- Carries the thrust of a 90 mm hydraulic cylinder at 300 bar to a grapple's tine.
- Datum: the cylinder's upper pin. Shut, the lower pin is 830.1 mm away; fully out, 1,204 mm.
- Piston: a socket 63.05 mm wide and 34 mm deep, its floor at 181 mm when shut. An M20 screw holds it and reaches 40 mm into the rod.
- Lower eye: its shoulder is 75 mm short of the lower pin. Its stud is M36 × 2, 48 mm long, tightened with 1,100 N m.
- Gland: seals and wiper for a 63 mm rod, ending at 717 mm.
- Load: 191 kN push, 97 kN pull.
- The rod comes out into grit and rain.
- 200 a year.

Between the socket's floor and the eye's shoulder there are 830.1 − 181 − 75 = 574.1 mm, and that is the rod's length.

Fully out, a 63 mm bar over 1,204 mm buckles at about 1,080 kN, 5.7 times the push. A 50 mm rod would give 2.2, too little when scrap also knocks it sideways. I use quenched and tempered 42CrMo4 bar, sawn and faced. It is ground to 62.95 mm and hard chromed up to 63 mm, for the seals and against rust.

Both ends are tapped, so no thread stands out to weaken or damage: M20, 46 mm deep, and M36 × 2, 51 mm deep. Two flats, 55 mm apart and 25 mm long, hold the rod against the 1,100 N m. The section left there is about 1,930 mm², so the pull makes 50 MPa. Shut, the flats stay 13 mm outside the gland and never cut the wiper. A short 30 degree cone at the piston end leads the rod through the seals.

The part in CadQuery (millimetres):

```python
"""Piston rod. z = 0 is its piston end, on the socket's floor, 181 mm from the upper pin when shut; z runs toward the lower eye."""

import math
import cadquery as cq

CLOSE = 73  # swing of a tine from open to shut

M20_D = 20
M20_PITCH = 2.5
M20_CORE = 17.5  # tap drill
M36X2_D = 36
M36X2_PITCH = 2
M36X2_CORE = 34  # tap drill


def polar(r, angle):
    return r * math.cos(math.radians(angle)), r * math.sin(math.radians(angle))


def turned_by(point, angle):
    c, s = polar(1, angle)
    return (point[0] * c - point[1] * s, point[0] * s + point[1] * c)


PIVOT = (450, -1080)
LEVER = (220, 237)  # the rod pin, from the pivot
ANCHOR = (290, -105)  # the upper cylinder pin
ROD_PIN = (PIVOT[0] + LEVER[0], PIVOT[1] + LEVER[1])
CYLINDER_SHUT = math.dist(ANCHOR, ROD_PIN)
STROKE = math.dist(ANCHOR, [p + v for p, v in zip(PIVOT, turned_by(LEVER, -CLOSE))]) - CYLINDER_SHUT
ROD_D = 63
LEAD_IN = 30
EYE_NECK = 75
STUD_L = 48
ROD_FLATS = 55
ROD_FLATS_L = 25
GLAND_NOSE = 589.5
PISTON_L = 70
PISTON_SOCKET = 34
SPARE_STROKE = 0.8  # stroke left when the tine meets its closing stop; the frame then gives by so much, and the piston lands on the gland's inner end
PISTON_AT = round(GLAND_NOSE - SPARE_STROKE - STROKE) - PISTON_L
ROD_START = PISTON_AT + PISTON_L - PISTON_SOCKET
ROD_L = CYLINDER_SHUT - EYE_NECK - ROD_START


def lead_in(wide, narrow):
    """The length of the cone between two diameters over which a seal passes."""
    return (wide - narrow) / 2 / math.tan(math.radians(LEAD_IN))


ROD_LEAD = 2
ROD_LAND = ROD_D - 0.05  # the chrome makes it up
PISTON_THREAD_L = 46
PISTON_DRILL_L = PISTON_THREAD_L + 3 * M20_PITCH
EYE_THREAD_L = STUD_L + 3
EYE_DRILL_L = EYE_THREAD_L + 3 * M36X2_PITCH

# The turned rod
rod = (
    cq.Workplane("XZ")
    .polyline([
        (0, 0),
        (ROD_LAND / 2 - ROD_LEAD, 0),
        (ROD_LAND / 2, lead_in(2 * ROD_LEAD, 0)),
        (ROD_LAND / 2, ROD_L),
        (0, ROD_L),
    ])
    .close()
    .revolve(360, (0, 0), (0, 1))
)

# Flats for the spanner; they never reach the wiper
flats = (
    cq.Workplane("XY", origin=(0, 0, ROD_L))
    .pushPoints([(-ROD_FLATS, 0), (ROD_FLATS, 0)])
    .box(ROD_FLATS, ROD_D, 2 * ROD_FLATS_L)
)

# Tapped hole in the piston end, with its drill point
piston_hole = (
    cq.Workplane("XZ")
    .polyline([
        (0, -2),
        (M20_D / 2, -2),
        (M20_D / 2, PISTON_THREAD_L),
        (M20_CORE / 2, PISTON_THREAD_L),
        (M20_CORE / 2, PISTON_DRILL_L),
        (0, PISTON_DRILL_L + 0.3 * M20_CORE),
    ])
    .close()
    .revolve(360, (0, 0), (0, 1))
)

# Tapped hole for the eye's stud, flat at its end
eye_end = cq.Workplane("XY", origin=(0, 0, ROD_L))
eye_thread = eye_end.circle(M36X2_D / 2).extrude(-EYE_THREAD_L)
eye_drill = eye_end.circle(M36X2_CORE / 2).extrude(-EYE_DRILL_L)

result = rod.cut(flats).cut(piston_hole).cut(eye_thread).cut(eye_drill)
```
